A 100 W servomotor sits inside a robot's closed elbow and drives a short toothed belt. This part holds the motor, sets the belt's tension and is the motor's main path for heat.

Origin on the motor's shaft; +y points to within 7° of the driven pulley.
- Motor: 40 mm square, 30 mm pilot 2.5 mm high, four M3 screws on a 46 mm circle at 45°, put in from the motor's side. Mass 0.6 kg, 95 mm long.
- Elbow: two cast aluminium ribs, 11 mm wide, centred on x +23 and x −22.5. M3 threads at (23.5, −10), (−23.5, −6) and (−23.5, 9). Their screws also go in from the motor's side.
- The motor pulley's flange, 26 mm across, turns 5.5 mm from the motor's face. The driven pulley turns 6.25 mm from that face and reaches down to y = 17.
- Belt adjustment: 1 mm each way along y.
- Motor torque: up to about 1 N m. Dry inside.
- Needed: 1,500 a year.

Heat decides the material. Aluminium conducts it far better than steel, so I laser cut this plate from 5 mm 5052-H32 and leave it bare where it touches motor and ribs. The driven pulley turns over the plate's upper edge, 6.25 mm from the motor's face, so 5 mm is about all that fits: it leaves 1.25 mm. The motor pulley's flange is smaller than the centre hole and sets no limit.

- **Centre hole:** 30.2 mm, which locates the motor's pilot.
- **Motor threads:** four M3, tapped through the full 5 mm, so that no nuts are needed near the belt.
- **Slots:** three, 3.6 mm wide, with their end centres 2 mm apart along y. That gives 1 mm of travel each way. At 23.5 mm from the middle, a 5.5 mm screw head clears the motor's side by 23.5 − 2.75 − 20 = 0.75 mm.
- **Outline:** about 55 × 40 mm. It reaches out over both ribs, where the heat leaves.

Drilling and tapping are done in a jig.

CAD program (CadQuery, mm):

```python
"""Motor plate 4."""

import cadquery as cq

MOTOR_4 = dict(plate=5, pilot=30, pcd=46, m=3)  # the same motor on a thick aluminium plate, which carries its heat to the elbow
SLIDE = 1
PLATE_4_SLOTS = [(23.5, -10), (-23.5, -6), (-23.5, 9)]

PLATE_4 = dict(motor=MOTOR_4, slots=PLATE_4_SLOTS, slot=3.6, way=90,
               rim=[(-18, -20, 3), (20, -20, 3), (27.7, -15, 3), (27.7, -5, 2), (24, -4, 2), (24, 12, 3), (18, 20, 3), (-20, 20, 3), (-27.7, 16.5, 3), (-27.7, -8.5, 3)])

p = PLATE_4
motor = p["motor"]

plate = cq.Workplane("XY").polyline([(x, y) for x, y, _ in p["rim"]]).close().extrude(motor["plate"])
for x, y, radius in p["rim"]:
    corner = cq.selectors.NearestToPointSelector((x, y, motor["plate"] / 2))
    plate = plate.edges("|Z").edges(corner).fillet(radius)

plate = (
    plate.faces(">Z").workplane(origin=(0, 0, 0))
    .hole(motor["pilot"] + 0.2)
    .faces(">Z").workplane(origin=(0, 0, 0))
    .pushPoints(p["slots"])
    .slot2D(2 * SLIDE + p["slot"], p["slot"], p["way"])
    .cutThruAll()
    .faces(">Z").workplane(origin=(0, 0, 0))
    .polarArray(motor["pcd"] / 2, 45, 360, 4)
    .hole(motor["m"])  # tapped through
)

result = plate
```
